- Two of these close over a steel ring core, one from each end, and keep the secondary winding off the steel.
- Core: 51.5 mm bore, 61 mm outside, 28 mm wide, with sharp edges.
- Winding: 50 turns of five enamelled 0.63 mm strands, pulled tight round the section by a ring shuttle. It also holds the caps on.
- Room, about the core's axis: bore at least 49.3 mm, outside at most 63.5 mm. Beyond that come wire, tape and case.
- Inside air up to about 70 °C; flame-retardant.
- 100,000 a year.

The wire would touch a bare core only where it turns the edges; between them it runs straight. So the cap is a channel ring that covers the end face and just 3 mm of each side. Its wall holds the strands at least 0.8 mm clear of the bare steel between the caps.

Walls of 0.8 mm and 0.25 mm of play on the core give a 49.4 mm bore and a 63.1 mm outside, inside the room on both counts. The outer edges have a 0.8 mm radius, more than the strand's thickness, so the enamel is not bent over a corner.

Flame-retardant PA6 is tough enough for the pull of the winding and fills a thin wall easily. The open channel comes straight out of a two-plate mould. One shape serves both ends.

CAD program (OpenSCAD, mm):

```openscad
// Core cap. A channel ring over the core's end, which lies on z = 0; it keeps the wire off the steel.

$fn = 192;
eps = 0.01;

CORE_ID = 51.5;
CORE_OD = 61;
CAP_T = 0.8;
CAP_PLAY = 0.25;
CAP_SKIRT = 3;
CAP_IN = CORE_ID / 2 - CAP_PLAY - CAP_T;
CAP_OUT = CORE_OD / 2 + CAP_PLAY + CAP_T;

module section() {
    difference() {
        // outside, with its top corners rounded
        hull() {
            translate([CAP_IN, -CAP_SKIRT])
                square([CAP_OUT - CAP_IN, CAP_SKIRT]);
            for (x = [CAP_IN + CAP_T, CAP_OUT - CAP_T])
                translate([x, 0])
                    circle(r = CAP_T);
        }
        // channel, open at the bottom
        translate([CAP_IN + CAP_T, -CAP_SKIRT - eps])
            square([CAP_OUT - CAP_IN - 2 * CAP_T, CAP_SKIRT + eps]);
    }
}

module cap() {
    rotate_extrude()
        section();
}

cap();
```
